- Connects a tool's M5 power rod to a buried pin in a heated ceramic plate. The rod is tightened to 1 N·m.
- Datum: the pin's flat Ø5 end, at the bottom of a Ø5 hole 4 mm deep in the plate's back.
- Carries up to 20 A, or 400 V DC.
- The plate reaches 500 °C, with air on this side. It grows by about 5×10⁻⁶/K, breaks at about 300 MPa, and must not crack as the joint cools from 970 °C.
- An earthed metal wall stands 10 mm from the hole's axis; keep 3 mm of air to it.
- Four per chuck, 800 a year.

Kovar grows nearly like the ceramic up to about 450 °C, but some three times as fast above that, and a solid foot would pull hard on its hole while cooling. The foot is therefore hollow: Ø4.9 outside, with a 0.45 wall and a 0.5 floor against the pin. The wall yields before it can pull with more than about 300 × 0.45 / 2.2 = 61 MPa.

It still takes the rod's torque, at 1000 / (2π × 2.2² × 0.45) ≈ 73 MPa in shear, and 20 A through 6.3 mm² is an easy 3.2 A/mm².

The foot is 6 long in a 4 mm hole, so the head stands 2 mm off the plate. The head is Ø9 × 11, with M5 thread 7.5 deep, and keeps 5.5 mm from the earthed wall. The part is turned from bar and drilled from the thread end. The Ø4 bore is finished with a flat-ended tool, since an ordinary drill's point is 1.2 long and would pierce the 0.5 floor. The 0.05 gap round the foot is for braze.

The part in OpenSCAD (millimetres):

```openscad
// Terminal.

$fn = 96;
eps = 0.01;

BOND = 0.05;  // gap that braze fills
FINE_EDGE = 0.2;

// the hollow foot yields, and pulls on the ceramic with about 61 MPa at most
TERMINAL_HOLE = 5;
FOOT_H = 6;
FOOT_BORE = 4;
FOOT_FLOOR = 0.5;

BOSS_D = 9;
BOSS_H = 11;
BOSS_TAPPED = 7.5;
BOSS_DRILLED = 9.2;

// M5, for the nickel rods that lead to the cool end of the tool's stem, 1 N m
ROD_THREAD = 5;
ROD_PITCH = 0.8;

TERMINAL_H = FOOT_H + BOSS_H;
FOOT_D = TERMINAL_HOLE - 2 * BOND;

// foot and boss, with chamfered end rims
module body() {
    rotate_extrude()
        polygon([
            [0, 0],
            [FOOT_D / 2 - FINE_EDGE, 0],
            [FOOT_D / 2, FINE_EDGE],
            [FOOT_D / 2, FOOT_H],
            [BOSS_D / 2, FOOT_H],
            [BOSS_D / 2, TERMINAL_H - FINE_EDGE],
            [BOSS_D / 2 - FINE_EDGE, TERMINAL_H],
            [0, TERMINAL_H]
        ]);
}

// flat-bottomed hole, down from the top of the boss
module bore(d, depth) {
    translate([0, 0, TERMINAL_H - depth])
        cylinder(d = d, h = depth + eps);
}

difference() {
    body();
    bore(FOOT_BORE, TERMINAL_H - FOOT_FLOOR);
    bore(ROD_THREAD - ROD_PITCH, BOSS_DRILLED);
    bore(ROD_THREAD, BOSS_TAPPED);
}
```
